This part forms the rear and both sides of a mower's battery and controller box. 300 a year; rain, dust and washing.

Heights are from the floor's underside, depths back from the front wall's outer face.

- Floor and front wall: 933 mm wide, fitting inside. Rear outer face at depth 327.
- Lid underside: 363.5 high back to depth 222, then sloping down 25.6°. Pads 3 mm thick on the slope must be squeezed 0.6 mm by the side walls.
- Lid flanges, 1.5 mm thick: the front one at depth 0 to 1.5, down to height 337; the rear one at depth 327 to 328.5, down to height 283.
- Rear: flush service cover 504 × 236, centred 141 high; two latches, each on two M4 screws 38 apart, 193 high, centred 287 either side.
- Right: 80 mm fan (holes 71.5 apart), depth 68, height 135.
- Left: 92 mm filter (holes 82.5 apart), same place; charging socket (body 21.4 wide × 17.4 high, two M4 screws 38 apart) at depth 175, height 134; 22 mm switch at depth 247, height 139.
- Contents: 25 kg.

Three walls from one folded blank leave no seams at the rear corners, where water would get in. I use 1.5 mm DC01, which folds well, with 1.5 mm inside bends. The outside width is 936 mm, so the 933 mm floor and front wall fit between the sides.

The walls stand on edge and are over 330 mm deep at the front, so 25 kg barely stresses them. The sheet is chosen for handling and welding.

The side walls' top edges follow the lid. On the slope they sit 2.4 mm under its sheet, which squeezes the 3 mm pads by 0.6.

The laser cuts every opening in the flat: 506 × 238 mm for the cover, with 1 mm all round; 5.4 mm holes for the latches' clinch nuts; and the filter, socket and switch holes. The fan's grille is cut straight into the wall as rings with cross bars, so it needs no separate guard. But a hose could spray straight through its 6 mm slots, so a hood of 1.5 mm sheet, open below, is welded over them. It runs round the grille and down between the fan's lower screws, so that all four still go in from outside. That leaves its mouth 55 mm wide, so the hood stands 45 mm out: 55 × 43.5 mm is about the 2400 mm² of the slots together. Its foot lies 5 mm below the lowest slot and 29 mm above the mower's track. The rear wall's top edge is plain: no cable passes there, and a notch 20 mm wide and 14 mm deep would let rain and wash water in just under the lid.

The rear wall, 281 mm high, stops 2 mm short of the lid's rear flange, which by itself would leave a slot along the whole back. So a strip 930 × 20 × 1.5 mm is welded inside the rear wall, from 270 to 290 mm high, and sealed along its foot and at both ends, where the sealant bridges 1.8 mm to the side walls; it stands 7 mm up behind the flange.

The front wall is 333 mm high, 4 mm short of the lid's front flange, which would leave a slot there too. So a strip 933 × 15 × 1.5 mm is welded between the side walls, where the front wall's inner face comes to lie against it, from 327 to 342 mm high. It is sealed in the same way once the front wall is in; it stands 5 mm up behind the flange, and clears the hinges' nuts. Above the front wall the side walls step back only 2 mm, which clears the flange by 0.5 mm; a 5 mm step would leave 3.5 mm open behind it.

CAD program (build123d, mm):

```python
"""Upper box. x is to the machine's right, y forward, z up; the floor's underside lies at z = 315 and the front wall's outer face at y = -365."""

from math import atan2, cos, pi, radians, sin, tan
from build123d import *

RAIL_REAR = -355
MOUNT_T = 10
SHEET = 1.5
SHEET_BEND = 1.5
WALL_T = 2  # of the front wall
BOX_X = 468
BOX_REAR = -692
BOX_FRONT = RAIL_REAR - MOUNT_T
SEAM_Z = 315
LID_Z = 680
CHAMFER_Y = -587
CHAMFER_Z = 629
LIP_Z = 598
LID_REAR = BOX_REAR - SHEET
LID_SLOPE = atan2(LID_Z - CHAMFER_Z, CHAMFER_Y - LID_REAR)
HATCH_Z = 456
HATCH = (506, 238)
HINGE_Z = 650
LATCH_X = 287
LATCH_SCREW = (19, 508)
GASKET = (12, 90, 3)
GASKET_SQUEEZE = 0.6
VENT_AT, FAN_HOLES, FILTER_HOLES, SOCKET_AT, SWITCH_AT = (-433, 450), 71.5, 82.5, (-540, 449), (-612, 454)  # 80 and 92 mm fan sizes
REAR_STRIP, FRONT_STRIP = (LIP_Z - 13, 20), (HINGE_Z - 8, 15)  # foot and height of the strips behind the lid's flanges
HOOD_R, HOOD_W, HOOD_DOWN, HOOD_OUT = 42, 58, 44, 45  # clear of the heads of the fan's screws


def polygon(points):
    """A sketch through (x, y) or (x, y, corner radius)."""
    area = sum(a[0] * b[1] - a[1] * b[0] for a, b in zip(points, points[1:] + points[:1]))
    with BuildSketch() as s:
        Polygon(*[p[:2] for p in (points if area > 0 else points[::-1])], align=None)
        for x, y, r in [p for p in points if len(p) == 3]:
            fillet(s.vertices().sort_by_distance((x, y, 0))[0], r)
    return s.sketch


def folded(points, t, r):
    """Section of bent sheet: one face runs through the points, and the metal lies to the left."""
    face = [Vector(*p) for p in points]
    runs = [(b - a).normalized() for a, b in zip(face, face[1:])]
    near, far = [], []
    for p, a, b in zip(face, runs[:1] + runs, runs + runs[-1:]):
        q = p + Vector(-a.Y - b.Y, a.X + b.X) * (t / (1 + a.dot(b)))
        turn = a.cross(b).Z
        radii = ([], []) if abs(turn) < 1e-6 else ([r + t], [r]) if turn > 0 else ([r], [r + t])
        near.append((p.X, p.Y, *radii[0]))
        far.append((q.X, q.Y, *radii[1]))
    return polygon(near + far[::-1])


def ring_of(diameter, count, start=0):
    return [(diameter / 2 * cos(radians(start) + 2 * pi * k / count), diameter / 2 * sin(radians(start) + 2 * pi * k / count)) for k in range(count)]


def square_of(side):
    return ring_of(side * 2**0.5, 4, 45)


CLEAR = {3: 3.4, 4: 4.5, 5: 5.5, 6: 6.6, 8: 9, 10: 11, 12: 13.5, 16: 17.5}
CLINCH = {4: (5.4, 7.9, 2), 5: (6.4, 8.7, 2), 6: (8.7, 11, 4)}


def box_walls(x, rear, z0, z1):
    """Rear wall and both sides, folded from one blank."""
    with BuildPart() as p:
        extrude(Plane.XY.offset(z0) * folded([(-x, BOX_FRONT), (-x, rear), (x, rear), (x, BOX_FRONT)], SHEET, SHEET_BEND), z1 - z0, dir=(0, 0, 1))
    return p.part


def ring_grille():
    with BuildSketch() as s:
        for r in (39, 27, 15):
            Circle(r)
            Circle(r - 6, mode=Mode.SUBTRACT)
        with PolarLocations(0, 2, 0, 180):
            Rectangle(90, 5, mode=Mode.SUBTRACT)
        Circle(4)
        with Locations(*square_of(FAN_HOLES)):
            Circle(CLEAR[4] / 2)
    return s.sketch


def hood_outline(wall=0):
    """Round the fan's grille, and down between its lower screws."""
    with BuildSketch() as s:
        Circle(HOOD_R - wall)
        with Locations((0, -HOOD_DOWN / 2)):
            Rectangle(HOOD_W - 2 * wall, HOOD_DOWN)
    return s.sketch


under, drop = LID_Z - SHEET, (SHEET + GASKET[2] - GASKET_SQUEEZE) / cos(LID_SLOPE)
corner, ridge = BOX_REAR + SHEET + SHEET_BEND, CHAMFER_Y + (drop - SHEET) / tan(LID_SLOPE)
slope = lambda y: CHAMFER_Z - drop + (y - LID_REAR) * tan(LID_SLOPE)
side = [(LID_REAR, SEAM_Z), (BOX_FRONT, SEAM_Z), (BOX_FRONT, HINGE_Z - 2), (BOX_FRONT - WALL_T, HINGE_Z - 2), (BOX_FRONT - WALL_T, under, 6), (ridge, under, 20),
        (corner + 1, slope(corner + 1), 3), (corner + 1, LIP_Z - 2), (LID_REAR, LIP_Z - 2)]
with BuildPart() as p:
    add(box_walls(BOX_X, BOX_REAR, SEAM_Z, LID_Z))
    extrude(Plane.YZ * polygon(side), 2 * BOX_X, both=True, mode=Mode.INTERSECT)
    # Strips that close the slots under the lid's rear and front flanges
    with Locations((0, BOX_REAR + SHEET, REAR_STRIP[0])):
        Box(2 * (BOX_X - SHEET - SHEET_BEND), SHEET, REAR_STRIP[1], align=(Align.CENTER, Align.MIN, Align.MIN))
    with Locations((0, BOX_FRONT - WALL_T, FRONT_STRIP[0])):
        Box(2 * (BOX_X - SHEET), SHEET, FRONT_STRIP[1], align=(Align.CENTER, Align.MAX, Align.MIN))
    with BuildSketch(Plane.XZ.offset(-BOX_REAR)):
        with Locations((0, HATCH_Z)):
            RectangleRounded(*HATCH, 6)
        with Locations(*[(s * LATCH_X + k * LATCH_SCREW[0], LATCH_SCREW[1]) for s in (-1, 1) for k in (-1, 1)]):
            Circle(CLINCH[4][0] / 2)
    extrude(amount=SHEET, both=True, mode=Mode.SUBTRACT)
    vent = Plane.YZ.offset(BOX_X) * Pos(*VENT_AT)
    extrude(vent * ring_grille(), SHEET, both=True, mode=Mode.SUBTRACT)
    # The hood over the grille, open below
    extrude(vent * hood_outline(), HOOD_OUT, dir=(1, 0, 0))
    extrude(vent * hood_outline(SHEET), HOOD_OUT - SHEET, dir=(1, 0, 0), mode=Mode.SUBTRACT)
    with BuildSketch(Plane.YZ.offset(-BOX_X)):
        with Locations(VENT_AT):
            Circle(42)
            with Locations(*square_of(FILTER_HOLES)):
                Circle(CLEAR[4] / 2)
        with Locations(SOCKET_AT):
            Rectangle(22, 18)
            with Locations((-19, 0), (19, 0)):
                Circle(CLEAR[4] / 2)
        with Locations(SWITCH_AT):
            Circle(22.5 / 2)
    extrude(amount=SHEET, both=True, mode=Mode.SUBTRACT)

result = p.part
```
